The instrument frame on our survey robot needs its right-hand top rail, ten a year. Instruments get clamped along it and moved from job to job, so its top must stay flat and offer M5 fixing at any point.

Measure from the rear end of the lower rail, with which this one ends level, as it does with the front post's front face. Two 20 mm square posts stand under it, centred at 80 and 530 mm. Two 20 mm square cross bars butt against its inner side, centred at 370 and 500 mm. All four have an M5 thread, 18 mm deep, in the end that meets the rail. At 370 a 3 mm plate lies on the rail's outer side, under the screw's head. It holds a 20 mm square hoop post, which stands on the rail's top.

Two people lift the robot by its top rails: take 220 N midway between the posts. Bare hands hold it.

Fixing at any point means a slot, so this is standard 20 mm slotted profile in 6063, sawn to 540 mm, drilled and anodised black. The ends get a 0.3 mm edge break for the hands.

With 220 N in the middle of the 450 mm span, the moment is 24.8 N m. The section modulus is about 730 mm³, which gives 34 MPa.

The screws pass right through the rail into the posts and bars, in 5.5 mm holes. Under a head, the slot's thin lips would bend. Three holes are therefore counterbored 9 mm wide and 6.5 mm deep, just past the slot's floor, so the head bears on the solid core. A 5 mm high cap head then lies 1.5 mm below the surface, and an M5 x 25 screw still gets 11.5 mm of thread. The hole at 370 mm has no counterbore, because the plate there carries the head.

The heads at 80 and 530 mm fill the top slot, so it takes no nut within 10 mm of their middles, nor under the hoop post. An instrument that belongs there needs a foot that reaches a screw to one side.

The model, in build123d:

```python
"""Right upper rail, along z from its rear end. Its top faces -Y and its outer side +X."""

import math
from build123d import *

RIGHT = (1, 0, 0)
LEFT = (-1, 0, 0)
AHEAD = (0, 1, 0)
BACK = (0, -1, 0)
UNDER_TOP = (Align.CENTER, Align.CENTER, Align.MAX)


def polar(radius, angle):
    return radius * math.cos(math.radians(angle)), radius * math.sin(math.radians(angle))


def facing(point, way, x_way=None):
    """A place whose z points the given way."""
    return Location(Plane(origin=point, x_dir=x_way, z_dir=way))


CLEAR = {3: 3.4, 4: 4.5, 5: 5.5, 6: 6.6, 8: 9}  # ISO 273 medium
EDGE_BREAK = 0.3  # on the cut edges of sheets and rails that are too large to tumble
DECK_Z = 333
CELL, SLOT, LIP, SLOT_ROOM, SLOT_DEEP, WEB, CORE_D, CORNER_R, END_TAP = 20, 6.2, 1.6, 11, 6.1, 1.5, 4.2, 1, 18
RAIL_X, LOW_Z, HIGH_Z, HOOP_TOP = 138, DECK_Z + CELL / 2, 507, 700
RAIL_REAR = -90
RAIL_FRONT = 450
POST_YS, HOOP_Y = (-10, 440), 280  # the rear and front posts; the hoop post
BAR_YS = (HOOP_Y, 410)  # the rear and front cross bars
SEAT_D, SEAT_DEEP = 9, 6.5  # counterbores, so that each screw head bears on the core next to its joint
INNER_W, POST_LONG, HOOP_LONG = 2 * RAIL_X - CELL, HIGH_Z - LOW_Z - CELL, HOOP_TOP - HIGH_Z - 1.5 * CELL
BEAM_Y, BEAM_Z = POST_YS[0], 414
BEAM_FACE = BEAM_Y - CELL / 2
MAST_X = -87
MAST_TOP = 896
HEAD_Z = 861
WIND_POST_LONG = 146
BOOM_X, BOOM_LONG, BOOM_DROOP = 58, 270, 5
ANGLE_HOLE = 19
BOOM_Z = BEAM_Z - CELL / 2 + ANGLE_HOLE * math.tan(math.radians(BOOM_DROOP))


def boom_z(y):
    return BOOM_Z - (BEAM_FACE - y) * math.tan(math.radians(BOOM_DROOP))


def rod(d, z0, z1, spots=((0, 0),), mode=Mode.ADD):
    with Locations(*[(x, y, (z0 + z1) / 2) for x, y in spots]):
        Cylinder(d / 2, abs(z1 - z0), mode=mode)


def bore(d, z0, z1, spots=((0, 0),)):
    rod(d, z0, z1, spots, Mode.SUBTRACT)


def drill(d, depth, places):
    """Holes that start at each place and run against its z."""
    with Locations(*places):
        Cylinder(d / 2, depth, align=UNDER_TOP, mode=Mode.SUBTRACT)


def both(size):
    return -size / 2, size / 2


def cores(cells):
    return [((k - (cells - 1) / 2) * CELL, 0) for k in range(cells)]


def profile_corners(cells):
    """Corners of the slotted section, anticlockwise, and of the hollow between two cells."""
    reach = CELL / 2 - WEB / math.sqrt(2)  # the diagonal webs bound each slot
    half = [(SLOT / 2, 0), (SLOT / 2, LIP), (SLOT_ROOM / 2, LIP), (SLOT_ROOM / 2, reach - SLOT_ROOM / 2), (reach - SLOT_DEEP, SLOT_DEEP)]
    slot = [Vector(-u, d - CELL / 2) for u, d in half] + [Vector(u, d - CELL / 2) for u, d in half[::-1]]
    row, rim = cores(cells), []
    for turn, middles in ((0, row), (90, row[-1:]), (180, row[::-1]), (270, row[:1])):
        rim += [Vector(middle) + p.rotate(Axis.Z, turn) for middle in middles for p in slot]
        rim.append(Vector(middles[-1]) + Vector(CELL / 2, -CELL / 2).rotate(Axis.Z, turn))
    neck, high, web = CELL / 2 - SLOT_ROOM / 2 - LIP, CELL / 2 - LIP, reach
    quarter = [(SLOT_DEEP, web - SLOT_DEEP), (neck, web - neck), (neck, high)]
    upper = quarter + [(-x, y) for x, y in quarter[::-1]]
    return [(p.X, p.Y) for p in rim], [upper + [(-x, -y) for x, y in upper]] * (cells - 1)


def cross_hole(way, z, sunk=True, x=0, half=CELL / 2):
    """Mouth, outward way, length through the profile, and whether it is counterbored."""
    return Vector(x, 0, z) + Vector(way) * half, Vector(way), 2 * half, sunk


def seat_depth(through):
    return through - CELL + SEAT_DEEP


def upper_rail_holes(outward):
    return [cross_hole(BACK, y - RAIL_REAR) for y in POST_YS] + [cross_hole(outward, y - RAIL_REAR, sunk=y != HOOP_Y) for y in BAR_YS]


BOOM_HOLE = cross_hole(polar(1, BOOM_DROOP - 90), INNER_W / 2 + BOOM_X, x=boom_z(BEAM_Y) - BEAM_Z)
HEAD_PEG_HOLE = (Vector(0, CELL / 2, HEAD_Z - BEAM_Z - CELL), Vector(AHEAD), CELL / 2, False)  # in the front wall only
PROFILES = {  # cells, length, tapped ends, cross holes, mitre of the first end; each lies along z from 0
    "lower_rail": (1, RAIL_FRONT - RAIL_REAR, 0, [cross_hole(AHEAD, y - RAIL_REAR, sunk=False) for y in POST_YS], 0),
    "left_upper_rail": (1, RAIL_FRONT - RAIL_REAR, 0, upper_rail_holes(LEFT), 0),
    "right_upper_rail": (1, RAIL_FRONT - RAIL_REAR, 0, upper_rail_holes(RIGHT), 0),
    "rear_post": (1, POST_LONG, 2, [cross_hole(RIGHT, BEAM_Z + z - LOW_Z - CELL / 2) for z in both(CELL)], 0),
    "front_post": (1, POST_LONG, 2, [], 0),
    "cross_bar": (1, INNER_W, 2, [], 0),
    "hoop_post": (1, HOOP_LONG, 1, [], 0),
    "hoop_bar": (1, INNER_W + 2 * CELL, 0, [cross_hole(RIGHT, RAIL_X + CELL / 2 + x) for x in both(2 * RAIL_X)], 0),
    "beam": (2, INNER_W, 2, [cross_hole(LEFT, INNER_W / 2 + MAST_X + x, half=CELL) for x in both(CELL)] + [BOOM_HOLE], 0),
    "mast": (2, MAST_TOP - BEAM_Z - CELL, 1, [HEAD_PEG_HOLE], 0),
    "boom": (1, BOOM_LONG, 1, [], BOOM_DROOP),
    "wind_post": (1, WIND_POST_LONG, 2, [], 0),
}


def profile(cells, long, tapped, cross_holes, mitre, brushed=False):
    rim, hollows = profile_corners(cells)
    with BuildPart() as bar:
        with BuildSketch(Plane.XY.offset(long)) as section:
            Polygon(*rim, align=None)
            fillet([v for v in section.vertices() if abs(v.X) + abs(v.Y) > (cells + 1) * CELL / 2 - 1], CORNER_R)
            for hollow in hollows:
                Polygon(*hollow, align=None, mode=Mode.SUBTRACT)
            with Locations(*cores(cells)):
                Circle(CORE_D / 2, mode=Mode.SUBTRACT)
        extrude(amount=-long - CELL)
        split(bisect_by=Plane(Rot(-mitre, 0, 0)), keep=Keep.TOP)
        if brushed:
            chamfer([edge for end in bar.faces().filter_by(Axis.Z) for edge in end.outer_wire().edges()], EDGE_BREAK)
        for z0, z1 in [(-1, END_TAP), (long - END_TAP, long)][:tapped]:
            bore(5, z0, z1, cores(cells))
        for mouth, way, through, sunk in cross_holes:
            drill(CLEAR[5], through + 2, [facing(mouth + way, way)])
            if sunk:
                drill(SEAT_D, seat_depth(through) + 1, [facing(mouth + way, way)])
    return bar.part


result = profile(*PROFILES['right_upper_rail'], brushed=True)
```
